A crawler's front idler wheel rides in a sliding fork, pushed forward by a spring. This part is one side of the fork; four per vehicle make 24 a year.

Datum: the idler's axis and the track's middle plane. An axle seat, 10 thick, is welded to the arm's inner side, its outer face 104 from the middle plane. An M16 bolt passes through the arm into the axle's end. At the rear, a cross plate 20 thick and 90 high, reaching 104 each side, lies from 270 to 290 behind the axis and is welded to the arm.

The arm slides between guide bars that leave 92 of height, from 45 below the axis to 47 above it. The beam's side plate is 126 from the middle plane. Fully pushed back, the spring gives about 53 kN, shared by both arms. Mud gets everywhere.

Each arm carries 26.5 kN in compression, but not centrally: the axle's seat is welded to its inner face. Bending therefore governs.

A 20 mm S355 plate puts the arm's middle 15 from the seat's: 26.5 kN × 15 = 0.4 kN m. On 90 × 20 that is 66 MPa, plus 15 of direct pressure, so 81 MPa. The thickness also fills the room from 104 to 124 and leaves 2 to the side plate.

The height is 90, which gives 2 of play between the guide bars, so that grit does not jam the slide. The arm reaches 290 behind the axis, level with the cross plate's rear face, and ends in front in a 45 radius round the axis.

The outline is laser-cut. The 17.5 bolt hole is drilled; it only clears the bolt, since the seat takes the axle's load.

The part in FreeCAD (millimetres):

```python
"""Yoke arm. The origin is on the idler's axis; x runs forward and y up. z = 0 is the arm's inner face, 104 from the track's middle plane."""

import FreeCAD as App
import Part
from FreeCAD import Vector

CLEAR = {3: 3.4, 4: 4.5, 6: 6.6, 8: 9, 10: 11, 12: 13.5, 16: 17.5, 20: 22}  # clearance holes for screws
link_pitch = 101.6
run_links = 19
sprocket_y = -1000
idler_y = sprocket_y + run_links * link_pitch
yoke_t = 20
yoke_h = 90
yoke_y = 640

low_back = Vector(yoke_y - idler_y, -yoke_h / 2, 0)
low_front = Vector(0, -yoke_h / 2, 0)
nose = Vector(yoke_h / 2, 0, 0)
high_front = Vector(0, yoke_h / 2, 0)
high_back = Vector(yoke_y - idler_y, yoke_h / 2, 0)

outline = Part.Wire([
    Part.LineSegment(low_back, low_front).toShape(),
    Part.Arc(low_front, nose, high_front).toShape(),
    Part.LineSegment(high_front, high_back).toShape(),
    Part.LineSegment(high_back, low_back).toShape(),
])
arm = Part.Face(outline).extrude(Vector(0, 0, yoke_t))
arm = arm.cut(Part.makeCylinder(CLEAR[16] / 2, yoke_t + 2, Vector(0, 0, -1)))

result = arm
Part.show(result)
```
